- Holds two battery packs down on the floor of a rover's belly, also if it rolls over.
- Packs: 1.2 kg each, side by side, together 128 wide, 156 long and 58 high. They stand in a tray with a 2 mm floor, 131.4 wide outside.
- A 2 mm rubber pad lies on top of them.
- Datum: the line between the packs. The floor has M4 threads 79 to either side, midway along the packs.
- Power leads, 5 mm thick, rise from the packs' tops 48 from mid-length.
- Load: bumps of 3 g, so 71 N upwards.
- It comes off for a pack change. One a year.

A hat-shaped strip does this in one piece: 1.5 mm 5052 sheet, laser-cut and folded four times. This alloy takes the tight 1.5 mm inside bends.

Inside, the hat is 132 mm wide and 62 mm high. That leaves 0.3 mm each side of the tray and just holds tray floor, packs and pad. The 71 N spread over the span gives 71 × 0.132 / 8 = 1.2 N m. On a strip 60 mm wide that is 52 MPa, about a quarter of yield.

The 60 mm width also keeps the edges 15 mm from the nearest leads. Each foot is 18.5 mm long with one 4.5 mm hole, 11.5 mm out from the wall, so a screw head and driver clear the bend.

CAD program (OpenSCAD, mm):

```openscad
/* Battery strap. x runs along the packs from their mid-length; the line between them is at y = 213, the top of the belly's floor at z = 230. */

$fn = 96;

CLEAR_4 = 4.5;  // ISO 273
BELLY_Z = 228;
TUB_T = 2;
FLOOR_Z = BELLY_Z + TUB_T;
PACK = [156, 64, 58];
PACKS_Y = [181, 245];
STRAP_W = 60;
STRAP_T = 1.5;
STRAP_FOOT = 20;
MAT_T = 2;
eps = 0.1;

STRAP_Y0 = PACKS_Y[0] - PACK[1] / 2 - 2;
STRAP_Y1 = PACKS_Y[1] + PACK[1] / 2 + 2;
PACK_TOP = FLOOR_Z + MAT_T + PACK[2];
STRAP_SPOTS = [[0, STRAP_Y0 - 13], [0, STRAP_Y1 + 13]];

module rod(d, length) {
    translate([0, 0, -eps])
        cylinder(d = d, h = length + 2 * eps);
}

// The space under the strap: the packs standing on the floor, with the bends' radii.
module strap_inside(thickness, radius) {
    offset(r = -(radius + thickness)) offset(delta = radius + thickness)
        offset(r = radius) offset(delta = -radius)
            union() {
                translate([STRAP_Y0 - 2 * STRAP_FOOT, FLOOR_Z - STRAP_FOOT])
                    square([STRAP_Y1 - STRAP_Y0 + 4 * STRAP_FOOT, STRAP_FOOT]);
                translate([STRAP_Y0, FLOOR_Z - STRAP_FOOT])
                    square([STRAP_Y1 - STRAP_Y0, PACK_TOP + MAT_T - FLOOR_Z + STRAP_FOOT]);
            }
}

// The section of the bent sheet, cut square at the ends of the feet.
module strap_section(thickness, radius) {
    intersection() {
        difference() {
            offset(r = thickness) strap_inside(thickness, radius);
            strap_inside(thickness, radius);
        }
        translate([STRAP_Y0 - STRAP_FOOT, FLOOR_Z - 1])
            square([STRAP_Y1 - STRAP_Y0 + 2 * STRAP_FOOT, PACK_TOP + MAT_T + thickness - FLOOR_Z + 2]);
    }
}

module battery_strap() {
    difference() {
        rotate([90, 0, 90])
            linear_extrude(height = STRAP_W, center = true)
                strap_section(STRAP_T, STRAP_T);
        for (p = STRAP_SPOTS)
            translate([p[0], p[1], FLOOR_Z])
                rod(CLEAR_4, STRAP_T);
    }
}

battery_strap();
```
